One of two uprights of a powered lift that lowers a sensor under a survey boat. Both are one part, turned half round for the right side; the places below are the left one's. x runs outward from the mast's mid-plane, y fore and aft from its middle, z up from the stowed sensor plate.
- Top block, on the inner face at x 46.6: two M6 at y ±41, z 569.5.
- Slide guide, 64 wide, on the outer face: six M5 at y ±25.5, z 48, 101 and 154. It brings in 60 N m fore and aft, and 45 N m with 90 N abeam.
- Deck wing, on the outer face: M5 at y ±43, every 40 from z 49 to 489, with a stop at y -45, z 149 and 429.
- Cross plates on faces at y ±65: M5 at x 60; front z 214, 268, 298, 378, 540, 582.5; rear z 214, 268, 378, 582.5.
- All these screws go in from outside.
- A 9 mm cable sleeve crosses at y 42, z 582.
- Room: z 35 to 601.
- Salt spray; low weight; 120 a year.

Everything screws on from outside, so the upright needs threads in thin metal and flanges that face the plates. A channel folded from 3.42 mm 5052-H32 gives both: a 130 mm web, with flanges turned outward to x 69 so that the guide sits between them. It is lasered, folded at 4.3 mm inside radius, drilled and anodised. Clinch nuts then go into 6.4 mm holes and clinched standoffs into 7.1 mm ones.

Strength is plentiful fore and aft, and enough abeam. Even across a 70 mm window the section keeps about 15,000 mm³ fore and aft, so 60 N m is only 4 MPa. Abeam it is only 22 mm deep. At the lowest cross-plate screws, z 214, the moment has grown to 55 N m and the section, less the nut holes, keeps about 660 mm³: 83 MPa, about half the alloy's yield of 160 MPa. I spend the surplus on weight: triangular windows with diagonals between them, their edges 8 mm from the nut centres. Below z 192, behind the guide, the web has no windows. A 12 mm slot, open at the top, lets the sleeve be laid in instead of threaded.

CAD program (FreeCAD, mm):

```python
"""Mast channel, drawn as the left one: outward is -x here.

Both flanges have all the front holes, since the right one is the same part turned half round.
"""

import math

import FreeCAD as App
import Part
from FreeCAD import Vector

SHEET, SHEET_R = 3.42, 4.3
CLEAR = {3: 3.4, 4: 4.5, 5: 5.5, 6: 6.6}  # ISO 273 medium
NUT_HOLE, STANDOFF_D = 6.4, 7.1  # self-clinching M5 nuts; M4 and M5 standoffs
WEB_X, FLANGE_X, FLANGE_Y = 50, 69, 65
MAST_X = WEB_X - SHEET
MAST_LOW, MAST_TOP = 37, 597
NUT_Y, NUT_FIRST, NUT_PITCH, NUT_ROWS = 43, 49, 40, 12
NUT_SPOTS = [(s * NUT_Y, NUT_FIRST + k * NUT_PITCH) for k in range(NUT_ROWS) for s in (-1, 1)]
TIE_X, TIE_ZS, HOOD_SCREW_Z = 60, (214, 268, 298, 378, 540), 582.5  # clinch nuts in the flanges; every plate is screwed on from outside
FLANGE_ZS = (*TIE_ZS, HOOD_SCREW_Z)
WINDOW_Y, TRUSS_TOPS, TRUSS_LEG, TRUSS_HIGH = 35, (504, 323), 88, 131  # the windows leave the clinch nuts their edge distance
HEAD_WINDOW_Z, HEAD_WINDOW_H = 554, 24
SILL_Z, LOW_WINDOW_TOP = 235, 228
CABLE_WAY_Y, CABLE_WAY_Z, CABLE_WAY_W = 42, 582, 12
WING_ROWS = (4, 5, 6)
WING_SHIFTS = (-1, 2)
WING_STOP_Y = -45
WING_STOPS = [(WING_STOP_Y, NUT_FIRST + k * NUT_PITCH) for k in (WING_ROWS[0] + WING_SHIFTS[0] - 0.5, WING_ROWS[-1] + WING_SHIFTS[1] + 1.5)]
GUIDE_Z = 101
GUIDE_SCREWS = [(s * 25.5, k * 53) for k in (-1, 0, 1) for s in (-1, 1)]
HEAD_SCREW_Y, HEAD_SCREW_Z = 41, 569.5
FAR = 300

YZ = App.Placement(Vector(0, 0, 0), App.Rotation(Vector(1, 1, 1), 120))


def outline(corners, plane=App.Placement()):
    """A polygon on a plane; a third number rounds its corner."""
    points = [plane.multVec(Vector(c[0], c[1], 0)) for c in corners]
    stops = []
    for i, (c, p) in enumerate(zip(corners, points)):
        if len(c) == 2:
            stops.append([p])
            continue
        r = c[2]
        a = (points[i - 1] - p).normalize()
        b = (points[(i + 1) % len(points)] - p).normalize()
        half = a.getAngle(b) / 2
        reach = r / math.tan(half)
        middle = p + (a + b).normalize() * (r / math.sin(half) - r)
        stops.append([p + a * reach, middle, p + b * reach])
    edges = []
    for stop, following in zip(stops, stops[1:] + stops[:1]):
        if len(stop) == 3:
            edges.append(Part.Arc(*stop).toShape())
        edges.append(Part.LineSegment(stop[-1], following[0]).toShape())
    return Part.Face(Part.Wire(edges))


def web_hole(y, z, d):
    return Part.makeCylinder(d / 2, FAR, Vector(0, y, z), Vector(-1, 0, 0))


# The section of a sheet with square folds
inner_y = FLANGE_Y - SHEET
section = outline([(-FLANGE_X, -FLANGE_Y),
                   (-MAST_X, -FLANGE_Y, SHEET_R + SHEET),
                   (-MAST_X, FLANGE_Y, SHEET_R + SHEET),
                   (-FLANGE_X, FLANGE_Y),
                   (-FLANGE_X, inner_y),
                   (-WEB_X, inner_y, SHEET_R),
                   (-WEB_X, -inner_y, SHEET_R),
                   (-FLANGE_X, -inner_y)], App.Placement(Vector(0, 0, MAST_LOW), App.Rotation()))
channel = section.extrude(Vector(0, 0, MAST_TOP - MAST_LOW))
tips = [e for e in channel.Edges if e.CenterOfMass.x < -FLANGE_X + 0.01 and e.Length < SHEET + 0.01]
channel = channel.makeFillet(7, tips)

w, leg = WINDOW_Y, TRUSS_LEG
windows = [[(-w, HEAD_WINDOW_Z + s * HEAD_WINDOW_H / 2, 4) for s in (-1, 1)] + [(w, HEAD_WINDOW_Z + s * HEAD_WINDOW_H / 2, 4) for s in (1, -1)]]
windows += [[(-w, top, 5), (-w, top - leg, 5), (w, top, 4)] for top in TRUSS_TOPS]
upper, lower = (top - TRUSS_HIGH for top in TRUSS_TOPS)
run = 2 * w / leg
windows += [[(-w, upper, 3), (w, upper, 5), (w, upper + leg, 4)],
            [(-w + (SILL_Z - lower) * run, SILL_Z, 3), (w, SILL_Z, 3), (w, lower + leg, 3)],
            [(-w, lower, 3), (w / 3, lower, 3), (w / 3, LOW_WINDOW_TOP, 3), (-w + (LOW_WINDOW_TOP - lower) * run, LOW_WINDOW_TOP, 3)]]
cuts = [outline(window, YZ).extrude(Vector(-FAR, 0, 0)) for window in windows]

cuts += [web_hole(y, z, NUT_HOLE) for y, z in NUT_SPOTS]
cuts += [web_hole(y, z, STANDOFF_D) for y, z in [(y, GUIDE_Z + z) for y, z in GUIDE_SCREWS] + WING_STOPS]
cuts += [web_hole(s * HEAD_SCREW_Y, HEAD_SCREW_Z, CLEAR[6]) for s in (-1, 1)]

# The cable way is open at the top
r = CABLE_WAY_W / 2
left, right = Vector(0, CABLE_WAY_Y - r, CABLE_WAY_Z), Vector(0, CABLE_WAY_Y + r, CABLE_WAY_Z)
rise = Vector(0, 0, 2 * (MAST_TOP - CABLE_WAY_Z))
bottom = Part.Arc(left, Vector(0, CABLE_WAY_Y, CABLE_WAY_Z - r), right).toShape()
sides = Part.makePolygon([right, right + rise, left + rise, left])
cuts.append(Part.Face(Part.Wire([bottom, *sides.Edges])).extrude(Vector(-FAR, 0, 0)))

cuts += [Part.makeCylinder(NUT_HOLE / 2, 2 * FAR, Vector(-TIE_X, -FAR, z), Vector(0, 1, 0)) for z in FLANGE_ZS]

result = channel.cut(cuts)
Part.show(result)
```
